A cart's travel gearmotor must shift to tension its chain. This part carries it on a fixed wall. Datum: the reducer's axis; a toward the driven axle, b up.
- Reducer: 68 mm pilot, four M6 on an 80 mm circle at 45°, mounted from the wall's side through a notch.
- Wall: slots for four M10 screws at a ±70, b ±45, put in from behind the wall.
- Movement: 3 mm toward the axle, 13 mm away.
- A fixed shaft of 35 mm passes at a 96.5, b 0.
- A jack screw bears at a 155.3, b 29.
- The chain's near side runs 21 mm off the wall.
- Chain pull 2.6 kN toward the axle, torque 138 N m.
- 100 a year.

The chain's pull has to reach the jack screw without relying on friction in the slots. So the plate, 164 x 114 mm, has an arm 20 mm wide that ends at the screw's tip.

I cut it from 12.7 mm S235 by laser, then bore the pilot and drill and tap the screw holes in one set-up, so that the reducer sits true. The thickness gives the M10 screws more than one diameter of thread, and the M6 heads still clear the chain by about 2.6 mm.

The fixed shaft would cut into the plate's edge, so a 46 mm round relief clears it: 5.5 mm now, 2.5 mm with the slide fully toward the axle, and 1.5 mm, under the arm, with it fully away. It narrows the arm to 16 mm, where 2.6 kN over 16 x 12.7 mm is 13 MPa, plus about 10 for the slight offset. Zinc keeps it from rusting to the wall.

CAD program (CadQuery, mm):

```python
"""Motor slide. Carries the travel reducer by its pilot. The jack screw bears on its arm and takes the chain's pull."""

import cadquery as cq

T_SLIDE = 12.7
CLEARANCE = {3: 3.4, 4: 4.5, 5: 5.5, 6: 6.6, 8: 9, 10: 11, 12: 13.5}
RAIL_LIP = 45  # the cart's wheels run this high above its zero level
WHEEL_D = 120
CHAIN_08B = dict(pitch=12.7, roller=8.51, inside=7.75, plate=11.8, width=17, tooth=7.2, teeth=26)  # ISO 606
CHAIN_10B = dict(pitch=15.875, roller=10.16, inside=9.65, plate=14.7, width=19.6, tooth=9.1, teeth=21)  # ISO 606
MOTOR_LINKS = 64
AXLE_Y, LIFT_Y = 367, 14 * CHAIN_10B["pitch"]  # the driven axle and the shaft that passes the slide, from the cart's middle
SHAFT_Z = RAIL_LIP + WHEEL_D / 2
TRAVEL_MOTOR_Y = AXLE_Y - (MOTOR_LINKS - CHAIN_08B["teeth"]) * CHAIN_08B["pitch"] / 2
TRAVEL_REDUCER = dict(d=90, length=110, pilot=68, pcd=80, thread=6, shaft=24, ratio=16)
SLIDE, SLIDE_HOLES, SLIDE_RELIEF = (164, 114), (140, 90), 46
JACK_Y = 281
JACK_Z = 134
JACK_ARM_W = 20
SIDES = (-1, 1)


def square_pattern(pcd):
    return [(sx * pcd / 8 ** 0.5, sy * pcd / 8 ** 0.5) for sx in SIDES for sy in SIDES]


arm = (
    cq.Workplane("XY")
    .box(JACK_Y - TRAVEL_MOTOR_Y, JACK_ARM_W, T_SLIDE, centered=(False, True, False))
    .edges("|Z").fillet(3)
    .translate((0, JACK_Z - SHAFT_Z, 0))
)
relief = (
    cq.Workplane("XY")
    .center(LIFT_Y - TRAVEL_MOTOR_Y, 0)
    .circle(SLIDE_RELIEF / 2)
    .extrude(T_SLIDE)
)

slide = (
    cq.Workplane("XY")
    .box(*SLIDE, T_SLIDE, centered=(True, True, False))
    .edges("|Z").fillet(6)
    .union(arm)
    .cut(relief)
    .faces(">Z").workplane(origin=(0, 0, 0))
    .hole(TRAVEL_REDUCER["pilot"])
    .pushPoints(square_pattern(TRAVEL_REDUCER["pcd"]))
    .hole(CLEARANCE[TRAVEL_REDUCER["thread"]])
    .rarray(*SLIDE_HOLES, 2, 2)
    .hole(10)
)

result = slide
```
